- Centre block of a universal joint that carries an air cylinder's thrust in a picking robot.
- Datum: the point where the two pins' axes cross, at 90° and in one plane.
- Large pin: 7.97 mm diameter, right through the block. The small pin, 4.97 mm, passes through the block and through a 5.1 mm hole in the large one.
- Each pin turns in a fork. The bush flanges that face the block are 14.2 mm apart in both directions.
- The forks' floors are at least 14 mm from the datum, and the joint tilts 40° each way.
- Thrust: 680 N from one pin to the other, with small swings at every pick.
- Wet at times, no grease.
- Yearly need: 60.

Two pins have to cross in one plane, so the small one goes through the large one and the block carries the load between them. The large pin's hole is wider than the small pin, so under the thrust the small pin bears only on the block: 2.5 mm on each side inside the lead-in, or 680 / (2 x 2.5 x 5) = 27 MPa. Stainless 420 takes that easily and resists the damp.

A 14 mm cube leaves 0.1 mm to each bush flange. Its corners swing at 9.9 mm, well clear of the fork floors.

It is milled from square bar. Both holes, 8 and 5 mm, are drilled and reamed in a jig that fixes their crossing, with a 0.5 mm lead-in at each mouth. Four edges are rounded at 1.5 mm.

CAD program (build123d, mm):

```python
"""Cross. The small pin lies along x, the large one along y."""

from build123d import *

CROSS = 14
CROSS_R = 1.5
LARGE_PIN = 8
SMALL_PIN = 5
LEAD_IN = 0.5
UP = (Align.CENTER, Align.CENTER, Align.MIN)
CUT = Mode.SUBTRACT


def facing(origin, out, across=None):
    """A place whose z points out of the face."""
    return Plane(origin, x_dir=across, z_dir=out).location


def round_bar(d, z0, z1, mode=Mode.ADD):
    with Locations((0, 0, min(z0, z1))):
        Cylinder(d / 2, abs(z1 - z0), align=UP, mode=mode)


def lead_in(d, size=LEAD_IN):
    with Locations((0, 0, -size)):
        Cone(d / 2, d / 2 + size, size, align=UP, mode=CUT)


def seat(d, depth, mouth=LEAD_IN):
    """A hole that something fits into, with its lead-in."""
    round_bar(d, 0, -depth, CUT)
    lead_in(d, mouth)


with BuildPart() as cross:
    Box(CROSS, CROSS, CROSS)
    fillet(cross.edges().filter_by(Axis.Z), CROSS_R)
    for turn, pin in ((0, SMALL_PIN), (90, LARGE_PIN)):
        with Locations(*[Rot(0, 0, turn) * facing((s * CROSS / 2, 0, 0), (s, 0, 0)) for s in (-1, 1)]):
            seat(pin, CROSS / 2)

result = cross.part
```
